We need floor, nose, tail and top lips of a tracked carrier's hull, ten a year. Datum: x from the middle, y aft, z from the ground.

- Flat side plates, 3.42 mm thick, are welded on; outer faces x ±172. Outline (y, z): (-578, 352), (-578, 268), (-440, 100), (548, 100), (548, 352).
- Top, y -525 and 495: M5 at x 0, ±150; M8 at x ±105.
- Battery, 15 kg, 240 x 310 x 130, enters level through the nose onto 15 mm runners at x ±90. Floor M5: (±90, -350), (±90, -110), (±146, -310) and (±146, -150) from below, (±58, 60), (±58, 380); M4: (±55, -401), (±55, -59), earth (125, 200).
- Gearmotors, 110 square, enter by the tail.
- Covers: M5 at x ±157; nose 0, ±82 along the slope's middle; tail z 193, ±59.
- Tail, z 300: M5 at x ±95, ±15 high; knob 36 at x 0, socket 24 at 55, switch 16 at -137.

Wet grass; 3 g bumps.

With flat plates closing the sides, every bend can run straight across. So the tub is one laser-cut sheet of mild steel, 3.04 mm thick and 337 mm wide, with five parallel bends of 4 mm inside radius.

The floor carries the battery between the side plates. At 3 g each runner presses with 221 N, 78.6 mm from the side. That is 17.3 N m over a 310 mm strip less its nut holes, or about 38 MPa.

The nose opening is 290 x 184 mm. On the slope its 184 mm give 140 mm of clear height, enough for the 130 mm battery to slide in level. The tail opening, 290 x 138 mm, passes a gearmotor and stays below the fittings at z 300.

Through lips 70 mm deep, the lid's and the deck's bolts hold to beams welded beneath. Threads in the floor and round the openings are pressed-in nuts, since 3 mm of sheet holds too little thread; only the earth is a pressed-in M4 stud, in a 4 mm hole. Two 8 mm holes drain the floor.

The model, in OpenSCAD:

```openscad
// Hull tub.

$fn = 96;
eps = 0.01;

CLEAR_M5 = 5.5;
CLINCH_HOLE_M4 = 5.4;
CLINCH_HOLE_M5 = 6.4;
HULL_HALF = 172;
HULL_T = 3.04;
HULL_BEND = 4;
SIDE_T = 3.42;
NOSE = -578;
TAIL = 548;
HULL_FLOOR = 100;
HULL_TOP = 352;
HULL_LIP = 70;
KNUCKLE = [NOSE, 268];
KEEL = [-440, HULL_FLOOR];
HULL_LINE = [[NOSE, HULL_TOP], KNUCKLE, KEEL,
             [TAIL, HULL_FLOOR], [TAIL, HULL_TOP]];  // floor and tail
BILGE = HULL_FLOOR + HULL_T;
LID_SCREWS = [for (x = [-150, 0, 150], y = [-525, 495]) [x, y]];
DRAINS = [[0, -420], [0, 480]];
HULL_EARTH = [125, 200];
TAIL_STOP = -137;
HATCH_WIDE = 290;
HATCH_LAP = 12;
NOSE_HATCH = 184;
TAIL_HATCH = 138;
BEARER_X = 105;
BATTERY = [240, 310, 130];
BATTERY_Y = -230;
RUNNER_X = 90;
BRACKET_HOLE = 16;
INVERTER_DEEP = 140;

function corners(wide, deep, y = 0) =
    [for (sx = [-1, 1], sy = [-1, 1]) [sx * wide / 2, y + sy * deep / 2]];

function hatch_screws(high) =
    [for (s = [-1, 1], k = [-1, 0, 1]) [s * (HATCH_WIDE / 2 + HATCH_LAP), k * (high / 2 - 10)]];

POWER_BOX_Z = 300;
POWER_BOX_SCREWS = corners(190, 30);
CHARGE_SOCKET = 55;

BEARER_BOLTS = [for (s = [-1, 1], y = [-525, 495]) [s * BEARER_X, y]];
STRAP_FOOT = BATTERY[0] / 2 + 26;
STRAP_SCREWS = corners(2 * STRAP_FOOT, 160, BATTERY_Y);
BATTERY_STOPS = corners(110, BATTERY[1] + 2 * BRACKET_HOLE, BATTERY_Y);
UNIT_RUNNER_X = (INVERTER_DEEP - 24) / 2;
RUNNER_SCREWS = concat(
    corners(2 * RUNNER_X, 240, BATTERY_Y),
    [for (s = [-1, 1], y = [60, 380]) [s * UNIT_RUNNER_X, y]]
);

// Holes through the sheet, down from the face at z = 0.
module holes(points, d) {
    for (p = points)
        translate([p[0], p[1], -HULL_T - eps])
            cylinder(d = d, h = HULL_T + 2 * eps);
}

// The face at height z that looks up.
module level(z) {
    translate([0, 0, z]) children();
}

module nose_face() {
    middle = (KNUCKLE + KEEL) / 2;
    slope = KNUCKLE - KEEL;
    translate([0, middle[0], middle[1]])
        rotate([atan2(slope[1], slope[0]), 0, 0])
            children();
}

module tail_face(z) {
    translate([0, TAIL, z]) rotate([-90, 0, 0]) children();
}

module hatch(high) {
    holes(hatch_screws(high), CLINCH_HOLE_M5);
    translate([0, 0, -HULL_T - eps])
        linear_extrude(HULL_T + 2 * eps)
            offset(r = 8)
                square([HATCH_WIDE - 16, high - 16], center = true);
}

// The section of the bent sheet, open between the two top lips.
module folded() {
    difference() {
        offset(r = HULL_BEND + HULL_T) offset(delta = -HULL_BEND - HULL_T)
            polygon(HULL_LINE);
        offset(r = HULL_BEND) offset(delta = -HULL_BEND - HULL_T)
            polygon(HULL_LINE);
        translate([NOSE + HULL_LIP, HULL_TOP - HULL_T - 1])
            square([TAIL - NOSE - 2 * HULL_LIP, HULL_T + 2]);
    }
}

module tub() {
    difference() {
        rotate([90, 0, 90])
            linear_extrude(2 * (HULL_HALF - SIDE_T), center = true)
                folded();

        nose_face() hatch(NOSE_HATCH);
        tail_face(193) hatch(TAIL_HATCH);

        level(BILGE) {
            holes(BATTERY_STOPS, CLINCH_HOLE_M4);
            holes(RUNNER_SCREWS, CLINCH_HOLE_M5);
            holes(STRAP_SCREWS, 6.5);
            holes([HULL_EARTH], 4);
            holes(DRAINS, 8);
        }

        tail_face(POWER_BOX_Z) {
            holes(POWER_BOX_SCREWS, CLEAR_M5);
            holes([[0, 0]], 38);
            holes([[CHARGE_SOCKET, 0]], 26);
            holes([[TAIL_STOP, 0]], 16.3);
        }

        level(HULL_TOP) {
            holes(LID_SCREWS, 6.5);
            holes(BEARER_BOLTS, 10);
        }
    }
}

tub();
```
